- A shaking stage of 1.2 kg, or 1.26 kg fully loaded, circles at a radius of 1 mm and up to 2,000 rpm. This part turns with the crank and cancels its pull, to within 15%.
- Seat: the flat top of a steel hub, 28 across, centred on the shaft. It has two M3 threads, 10.5 either side of the shaft on a line square to the throw.
- A round boss, 12 across, rises from the hub through the part. Its axis is 1 mm off the shaft's, on the stage's side.
- Room: the stage's underside passes 12 above the seat; springs and bearing housings leave a radius of 32 round the shaft.
- Dry, inside a closed case; 1,500 a year.

I need 1,200 to 1,260 g mm inside a 32 mm radius and under 12 mm of height, so the material has to be dense and sit far out. Steel plate does it, with no need for anything dearer.

The shape is a half disc of 30.5 radius and 10 thickness on the side away from the throw. It gives 2/3 × 30.5³ × 10 × 0.00785 = 1,485 g mm. A 16 mm radius round the shaft is kept whole for the screws and the boss; its other half takes back about 214, and the off-centre boss hole returns 10. That leaves 1,280, within 7% of the empty stage and 2% of the loaded one.

The outline and the 12.4 boss hole are laser-cut. The 3.4 screw holes are drilled, being narrow for a laser in 10 mm plate. They are countersunk, so no head stands up into the 2 mm left under the stage.

The part in build123d (millimetres):

```python
"""Counterweight."""

from build123d import *

THROW = 1
HUB_D = 28
BOSS_D = 12
WEIGHT_R, WEIGHT_T, WEIGHT_HOLES = 30.5, 10, [(-10.5, 0), (10.5, 0)]
UP = (Align.CENTER, Align.CENTER, Align.MIN)

with BuildPart() as p:
    with BuildSketch() as s:
        Circle(WEIGHT_R)
        Rectangle(2 * WEIGHT_R, WEIGHT_R, align=UP[1:], mode=Mode.INTERSECT)
        Circle(HUB_D / 2 + 2)
        fillet(s.vertices().filter_by(lambda v: abs(v.Y) < 0.1), 3)
    extrude(amount=WEIGHT_T)
    with Locations((0, -THROW)):
        Hole(BOSS_D / 2 + 0.2)
    with Locations([(x, y, WEIGHT_T) for x, y in WEIGHT_HOLES]):
        CounterSinkHole(1.7, 3.4, counter_sink_angle=90)

result = p.part
```
